This link joins a piston's fork to the short arm of a bell crank in a locking air cylinder. Its two hardened pins are 5.99 mm in diameter and 17 mm apart. At each end it enters a slot 6.2 mm wide, whose floor is 6.5 mm from the pin.

It swings through about 84° at the fork on every stroke. Once locked, it stands still under 950 N of compression. Part-way through the stroke the crank's hub comes within 5 mm of the link's centreline, near mid-length. The joints are greased once, at assembly, and cannot be reached afterwards. Each cylinder has two, so the shop makes 1,200 a year.

With no later greasing, steel on steel would wear, so each eye is reamed to 8 mm for a bought 6 x 8 x 6 lined bush. Locked, that bush sees 950 / (6 x 6) = 26 MPa.

The slots set the rest of the eye: 6 mm thick, for 0.1 mm clearance on each face, and 6 mm in radius, for 0.5 mm at the slot's floor. Beside the bush 2 mm of steel remains on each side. Locked, each pin pushes toward the waist, so these walls carry almost nothing; even a pull of 950 N would put only 950 / (2 x 2 x 6) = 40 MPa on them.

Straight flanks between the eyes would be 6 mm from the centreline and would strike the crank's hub. I draw them in to a waist 8 mm wide, which leaves about 1 mm there and still gives 48 mm² for the load, or 20 MPa.

It is milled from 42CrMo4. The rim is chamfered 0.5 mm to lead the link into its slots at assembly.

The model, in build123d:

```python
"""Toggle link. From the fork to the short arm."""

import math
from build123d import *

EDGE = 0.3  # broken edges
LEAD_IN = 0.5
TOGGLE_PITCH = 17
EYE_R, EYE_BUSH_D, LINK_T, LINK_WAIST = 6, 8, 6, 8


def polar(radius, angle, about=(0, 0)):
    return about[0] + radius * math.cos(math.radians(angle)), about[1] + radius * math.sin(math.radians(angle))


def heading(a, b):
    return math.degrees(math.atan2(b[1] - a[1], b[0] - a[0]))


def turned(section):
    """A section turned about z."""
    with BuildPart() as part:
        with BuildSketch(Plane.XZ):
            with BuildLine():
                Polyline(section, close=True)
            make_face()
        revolve(axis=Axis.Z)
    return part.part


def pin_hole(d, thickness):
    """A hole through a piece that lies evenly about z = 0, with a lead-in at both ends."""
    r, face = d / 2, thickness / 2
    return turned([(0, -face), (r + EDGE, -face), (r, EDGE - face), (r, face - EDGE), (r + EDGE, face), (0, face)])


def link_outline(pitch):
    """Two eyes and a waist, which clears the lever's hub."""
    half, waist = pitch / 2, LINK_WAIST / 2
    hollow = (half**2 + waist**2 - EYE_R**2) / (2 * (EYE_R - waist))
    x, y = polar(EYE_R, heading((0, 0), (half, waist + hollow)))
    with BuildSketch() as outline:
        with BuildLine():
            ThreePointArc((x, y), (-EYE_R, 0), (x, -y))
            ThreePointArc((x, -y), (half, -waist), (pitch - x, -y))
            ThreePointArc((pitch - x, -y), (pitch + EYE_R, 0), (pitch - x, y))
            ThreePointArc((pitch - x, y), (half, waist), (x, y))
        make_face()
    return outline.sketch


pitch = TOGGLE_PITCH

with BuildPart() as link:
    extrude(link_outline(pitch), LINK_T / 2, both=True)
    chamfer(link.edges().filter_by(Plane.XY), LEAD_IN)
    with Locations((0, 0), (pitch, 0)):
        add(pin_hole(EYE_BUSH_D, LINK_T), mode=Mode.SUBTRACT)

result = link.part
```
